Parcels are loaded by hand onto a level belt, and this deck carries that belt from the hitch to the tail section, 2,286 mm apart. The belt is 902 wide and slides on top. Its return run passes inside the deck on two 50 mm rollers, with axes 610 from each end and 58 below the top. The rollers' M8 end screws need 12 of travel along the belt. Guards hang beside each roller to 84 below the top and must not swing. Three cross channels, 900 long, 60 wide and 20 deep, are welded under the top, at mid-length and 381 from each end.

Walls bear on the deck's sides, 470 from the centre line, with joining plates outside them. M10 bolts hold them at places chosen from these, 28 and 70 below the top: 105 and 305 from the hitch, at mid-length, and 56, 105 and 305 from the tail. Nothing may catch the belt's edges.

Supports stand 2,736 apart. Goods weigh up to 52 kg/m, and everything together 125 kg/m. The warehouse is dusty. We need 300 a year.

The deck must slide one run of belt, hide the other and span between supports. One folded pan of 3 mm S235 does all three, with the cross channels to keep its top from sagging between the sides; it is laser-cut, bent, welded to them and powder-coated.

- **Section:** 940 wide, which leaves 19 beside the belt. At 89 deep, its sides reach 6 below the rollers.
- **Bottom flanges:** 45 wide, turned inward. They stiffen the lower edges and stop the roller guards from swinging. The load gives 125 x 9.81 x 2.736² / 8 = 1,150 N m. Through the bolt holes the section modulus is about 31,700 mm³, so the stress is 36 MPa.
- **Bolt holes:** 11 mm square, to hold the necks of carriage bolts. Only smooth domes 5 high then face the return run, 11 from its edges.
- **Roller slots:** 9 wide, with 12 of travel.
- **Symmetry:** the holes match from both ends, so the pan fits either way round. Some holes stay empty, such as the pair 56 from the hitch.

Each flange also has an 11 hole 76 from either end. No support is bolted to this deck, so these stay empty.

CAD program (CadQuery, mm):

```python
"""Entry bed."""

import cadquery as cq

CLEAR = {4: 4.5, 5: 5.5, 6: 6.6, 8: 9, 10: 11, 12: 13.5, 16: 17.5}
ENTRY_L = 2286
BED_X, BED_D, BED_T, BED_LIP = 470, 89, 3, 45  # half width, depth, sheet, bottom flange
ROWS = (-28, -70)  # bolt rows in the bed's side
SPLICE_BOLTS = (56, 105)  # from a bed's end
SEAT_X, SEAT_Y = 443, 76  # spare holes in a bottom flange, from the centre line and from an end
ENTRY_BOLTS = (305, ENTRY_L / 2)
ENTRY_ROLLER = 610
ROLLER_Z = -58
TRACKING = 12  # travel of a roller's end in its slot


def from_ends(length, distances):
    return sorted({y for d in distances for y in (d, length - d)})


def pairs(places):
    return [(y, z) for y in places for z in ROWS]


ENTRY_WALL_BOLTS = pairs(from_ends(ENTRY_L, ENTRY_BOLTS))


def with_splices(length, bolts):
    return [*bolts, *pairs(from_ends(length, SPLICE_BOLTS))]


length = ENTRY_L
bolts = with_splices(ENTRY_L, ENTRY_WALL_BOLTS)
roller = ENTRY_ROLLER
seats = from_ends(ENTRY_L, [SEAT_Y])
depth = BED_D
half = BED_X

# folded sheet: inner bend radius equal to the sheet, open between the bottom flanges
inside = (
    cq.Workplane("XY", origin=(0, 0, -depth + BED_T))
    .box(2 * (half - BED_T), length, depth - 2 * BED_T, centered=(True, False, False))
    .edges("|Y")
    .fillet(BED_T)
)
opening = cq.Workplane("XY", origin=(0, 0, -depth)).box(
    2 * (half - BED_LIP), length, BED_T, centered=(True, False, False)
)
pan = (
    cq.Workplane("XY", origin=(0, 0, -depth))
    .box(2 * half, length, depth, centered=(True, False, False))
    .edges("|Y")
    .fillet(2 * BED_T)
    .cut(inside)
    .cut(opening)
)

# For the necks of carriage bolts.
square_holes = (
    cq.Workplane("YZ")
    .pushPoints(bolts)
    .rect(CLEAR[10], CLEAR[10])
    .extrude(half, both=True)
    .edges("|X")
    .fillet(1)
)
roller_slots = (
    cq.Workplane("YZ")
    .pushPoints([(y, ROLLER_Z) for y in from_ends(length, [roller])])
    .slot2D(TRACKING + CLEAR[8], CLEAR[8])
    .extrude(half, both=True)
)
seat_holes = (
    cq.Workplane("XY", origin=(0, 0, -depth))
    .pushPoints([(x, y) for x in (-SEAT_X, SEAT_X) for y in seats])
    .circle(CLEAR[10] / 2)
    .extrude(BED_T)
)

result = pan.cut(square_holes).cut(roller_slots).cut(seat_holes)
```
